One cam drives a tool changer's arm: it turns 330°, counter-clockwise seen from the right, and next time back. It sits in oil on a 20 mm shaft with a 6 mm key, between lift lever (left) and rack (right), 32 mm apart. Radius 133 is free.

Rollers, from the cam's axis, with harmonic moves:

- Lever (pivot 110 in front, 94 below): 16 across, standing 11 out; below the axis at 78, out to 110 over 45–110°, back over 220–285°.
- Rack: 30 across, standing 15 out; behind the axis at 108, inward 9.7 over 5–40° and 42.4 over 105–225°, outward 9.7 over 290–325°.

Separate plates on the same key, held by four M6 on a 56 circle through the cam, form the tracks' inner flanks. This part guides the rollers from outside. A sensor 131 above the axis must find the start position.

The motor gives up to 80 N m. 400 a year.

Lift and turn must never lose step, so both outer flanks are cut into one disc, one in each face.

**Pockets, not grooves.** Since the inner flanks are separate plates, each face has an open pocket whose wall is the track. A cutter need not fit a narrow groove, and the wall can be polished.

**Size.** The disc is 260 mm across; the rack's track comes within 7 mm of its rim. At 28 mm thick it runs 2 mm clear of lever and rack. The pockets are 9.5 and 13.5 mm deep, 0.5 mm more than the rollers reach, and leave a 5 mm web.

**Load.** In the half turn the rack's roller moves at most π x 42.4 / (2 x 2.09) = 32 mm per radian, so 80 N m presses it with 80 / 0.032 = 2.5 kN there, and with more if it jams near the ends of the move. That calls for hard flanks. Nitriding hardens 31CrMoV9 with little distortion, so only faces and bore are ground afterwards.

**Start mark.** A notch 4 mm deep in the rim passes the sensor, which otherwise sees steel 1 mm away.

The model, in OpenSCAD:

```openscad
// Changer cam in its start position, from the middle of its left face: x to the rear, y up, z to the right.

$fn = 360;
eps = 0.01;

CLEARANCE = 6.6;  // M6
KEY = [6, 2.8];  // keyed hub: width, depth

ARM_SWING = 41;  // the arm's turn from its park to the tools
ARM_DROP = 80;
CAM_Y = -165;
CAM_Z = 172;
CAM_R = 130;
CAM_T = 28;
CAM_TURN = 330;
SWINGS = [[5, 40, ARM_SWING], [105, 225, 180], [290, 325, -ARM_SWING]];  // from and to which angle of the cam; the arm's turn
DROPS = [[45, 110, ARM_DROP], [220, 285, -ARM_DROP]];
LEVER_ROLLER = [16, 11];  // diameter, height
RACK_ROLLER = [30, 15];
GROOVE_PLAY = 0.04;
LIFT_GROOVE_DEEP = LEVER_ROLLER[1] - 1.5;
SWING_GROOVE_DEEP = RACK_ROLLER[1] - 1.5;
MODULE = 1.5;
PINION_TEETH = 18;
RACK_ROLLER_R = 108;
PINION_R = MODULE * PINION_TEETH / 2;
LEVER_L = 275;
LEVER_MID = 110;
LEVER_Z = 78;
PLATE_SCREW_CIRCLE = 56;
PLATE_SCREW_L = 25;

ANGLES = [-10 : 1 : CAM_TURN + 10];

// How far the harmonic moves have come at an angle of the cam.
function cam_law(moves, angle) =
    [for (m = moves) m[2]]
    * [for (m = moves) (1 - cos(180 * min(max((angle - m[0]) / (m[1] - m[0]), 0), 1))) / 2];

function rack_roller(angle) =
    [RACK_ROLLER_R - PINION_R * cam_law(SWINGS, angle) * PI / 180, 0];

function lever_roller(angle) =
    let (rise = asin((ARM_DROP / 2 - cam_law(DROPS, angle)) / LEVER_L))
    [-LEVER_L - CAM_Y + LEVER_MID * cos(rise), LEVER_Z - CAM_Z + LEVER_MID * sin(rise)];

function turned(p, a) = [p[0] * cos(a) - p[1] * sin(a), p[0] * sin(a) + p[1] * cos(a)];

// The rollers' paths, as the turning cam sees them.
function rack_track(angle) = turned(rack_roller(angle), -angle);
function lever_track(angle) = turned(lever_roller(angle), -angle);

// The point beside p, at reach to the left of the way ahead.
function flank(p, ahead, reach) = p + reach * [-ahead[1], ahead[0]] / norm(ahead);

// The pocket whose wall is the outer flank of a roller's groove.
module cam_track(points, deep) {
    linear_extrude(deep)
        offset(r = -6) offset(delta = 6)  // inner corner
            offset(r = 6) offset(delta = -6)  // outer corner
                polygon(points);
}

module lift_track() {
    translate([0, 0, -eps])
        cam_track([for (a = ANGLES)
            flank(lever_track(a), lever_track(a + 0.01) - lever_track(a - 0.01), LEVER_ROLLER[0] / 2)],
            LIFT_GROOVE_DEEP + eps);
}

module swing_track() {
    translate([0, 0, CAM_T - SWING_GROOVE_DEEP])
        cam_track([for (a = ANGLES)
            flank(rack_track(a), rack_track(a + 0.01) - rack_track(a - 0.01), RACK_ROLLER[0] / 2 + GROOVE_PLAY)],
            SWING_GROOVE_DEEP + eps);
}

module cam_bore() {
    translate([0, 0, -eps]) {
        cylinder(d = 20, h = CAM_T + 2 * eps);
        translate([-KEY[0] / 2, 0, 0])
            cube([KEY[0], 20 / 2 + KEY[1], CAM_T + 2 * eps]);
    }
}

module plate_screw_holes() {
    for (a = [45 : 90 : 315])
        rotate([0, 0, a])
            translate([PLATE_SCREW_CIRCLE / 2, 0, -eps])
                cylinder(d = CLEARANCE, h = PLATE_SCREW_L + eps);
}

difference() {
    cylinder(r = CAM_R, h = CAM_T);
    lift_track();
    swing_track();
    translate([0, CAM_R + 6, -eps])
        cylinder(d = 20, h = CAM_T + 2 * eps);  // the home sensor sees this notch
    cam_bore();
    plate_screw_holes();
}
```
